Forty times a year we need an arm that reaches out level from a robot frame to hold the top pivots of two glass-clear guard doors. Distances count outward from the frame's centre. The arm starts at a level Ø12 cross rod whose axis lies at 466 mm. At its outer end it carries a small plate that spans 765 to 815 mm and lies on top of it. The pivots stand at 836 mm.

A visitor leaning on a door loads the pivots with about 120 N across the arm and 120 N along it. A second, sloping arm below joins this one at 787 mm; it takes the vertical load and about half of the sideways load.

Sideways bending decides this piece, because the sloping arm already props it in height. Its half of the load, 60 N at 364 mm from the cross rod, makes 21.8 N m. In a 12 mm rod of 304 that is 129 MPa. A 10 mm rod would see 222 MPa, past the yield of about 205 MPa.

I saw it square at both ends from solid rod, 333 mm long. The inner end butts against the cross rod and is welded there. The outer end stops at 805 mm, so 40 mm of it lies under the plate. That gives two long weld seams on the plate's underside and keeps the rod's end hidden 10 mm behind the plate's edge. A tube of the same diameter would be weaker and would have to be closed at its open end.

The part in FreeCAD (millimetres):

```python
"""Upper stay. z runs outward along the arm; z = 0 is its inner end, 472 mm from the frame's centre."""

import math

import FreeCAD as App
import Part
from FreeCAD import Vector

ARC_CENTRE = -1883
OUTER_R = 2620
BRACE_D = 12
RUNG_ANGLES = (6.8, 14.6, 22.4, 26.3)
STAY_PLATE = (765, 815, 44, 6)  # from, to, width, thickness


def cos(a):
    return math.cos(math.radians(a))


STAY_FROM = ARC_CENTRE + OUTER_R * cos(RUNG_ANGLES[3]) + BRACE_D / 2
STAY_L = STAY_PLATE[0] + 40 - STAY_FROM


def make_upper_stay():
    return Part.makeCylinder(BRACE_D / 2, STAY_L, Vector(0, 0, 0), Vector(0, 0, 1))


result = make_upper_stay()
Part.show(result)
```
